The rod eye of a snow plow's swing cylinder is held by an upright 24.7 mm pin, and this sleeve guides the pin above the eye and takes half of the cylinder's 44 kN. Heights count from the middle of the eye: the sleeve's lower end must stand at 32 mm, and it passes through a 60 mm square beam with 4 mm walls, whose lower and upper faces are at 54 and 114 mm. The pin goes in from above, in line with a bored arm below the eye, and must be locked somewhere a fitter can reach over the beam; we make 1,000 plows a year, for use in salt.

The sleeve has to be welded into the beam, so I turn it from S355. It is 37.7 mm across, to enter a 38 mm hole through both walls of the beam, and 113 mm long.

It hangs 22 mm below the beam, and the pin loads that end. With 22 kN right at the tip the moment is 0.48 kNm. The ring's section modulus is about 4,240 mm³, so it sees 114 MPa.

At the top it stands 31 mm clear of the beam. An 8 mm cross hole, 10 mm below the upper end, takes a spring pin that locks the big pin, and there is room to drive it in and out above the weld.

Welding pulls the sleeve a little out of line. So it starts with an undersize bore, and the 25 mm bore is finished in line with the arm afterwards. The bore is masked when the frame is powder coated.

The part in CadQuery (millimetres):

```python
"""Pin sleeve, with its finished bore. z = 0 is its lower end, 32 mm above the middle of the eye.

PIN_SLEEVE_TOP and CYLINDER_Z, the middle of the eye, are heights above the ground.
"""

import cadquery as cq

GAP = 0.3  # play of a pin in holes drilled in line after welding, and of a round part in its cut seat
CROSS_PIN_D = 8
PIN_SLEEVE_D = 38
PIN_SLEEVE_TOP = 670
PIN_CROSS = 10
CYLINDER_Z = 525
PIN_D = 25
EYE_L = 62
LUG_GAP = EYE_L + 2
PIN_SLEEVE_L = PIN_SLEEVE_TOP - CYLINDER_Z - LUG_GAP / 2


def ring(outside, bore, height, edge=0):
    piece = cq.Workplane("XY").circle(outside / 2).circle(bore / 2).extrude(height)
    if edge:
        piece = piece.edges("%CIRCLE").chamfer(edge)
    return piece


def cross_drilled(blank, diameter, *heights):
    """A round piece with holes along x."""
    holes = (
        cq.Workplane("YZ")
        .pushPoints([(0, z) for z in heights])
        .circle(diameter / 2)
        .extrude(50, both=True)
    )
    return blank.cut(holes)


result = cross_drilled(ring(PIN_SLEEVE_D - GAP, PIN_D, PIN_SLEEVE_L, 1), CROSS_PIN_D, PIN_SLEEVE_L - PIN_CROSS)
```
